- Job: close the lower end of a thin sensor sheath for good, so that line gas can't reach the sensor inside.
- Sheath: stainless steel tube, 3 mm outside and 2 mm bore. Its end face is the datum.
- Sensor: a 1.8 mm ceramic rod is pushed down the sheath. It must come to rest 1.5 mm above the datum, because this sets the depth of its winding in the pipe.
- Guard: a cage round the sheath ends 11 mm below the datum. Stay inside it.
- Load: 37.5 bar in the pressure test, from outside only. On a 3 mm circle that is 27 N, pushing towards the sheath.
- Dry air or nitrogen from -20 to 150 °C, flowing across the tip.
- Each meter has two sheaths, so 6,000 are needed a year.

A plug with a shoulder closes the tube and sets the sensor's depth in one piece. It is turned from 316L bar and parted off, and welds to a stainless sheath without filler.

- **Spigot:** 1.8 mm wide, it enters the 2 mm bore with 0.1 mm all round and centres the plug for welding. It is 1.5 mm long, and the sensor comes to rest on its end.
- **Head:** 3 mm wide, flush with the sheath, so the weld runs round a plain butt seam. It is 1.5 mm thick, three times a 0.5 mm tube wall, which leaves solid metal below the melted edge.
- **Load:** the gas presses the shoulder onto the tube's end, so the weld has to seal but isn't pulled open. At 27 N on the 3.9 mm² ring the pressure is 7 MPa.

The part in build123d (millimetres):

```python
"""Sheath tip."""

from build123d import *

SHEATH_D = 3
PLUG_L = 1.5
SENSOR_D = 1.8


def turned(*steps, mode=Mode.ADD):
    """Revolves (diameter, z) steps about z, at each current location."""
    with BuildPart() as body:
        with BuildSketch(Plane.XZ):
            Polygon((0, steps[0][1]), *[(d / 2, z) for d, z in steps], (0, steps[-1][1]), align=None)
        revolve()
    add(body.part, mode=mode)


with BuildPart() as tip:
    turned((SHEATH_D, -PLUG_L), (SHEATH_D, 0), (SENSOR_D, 0), (SENSOR_D, PLUG_L))

result = tip.part
```
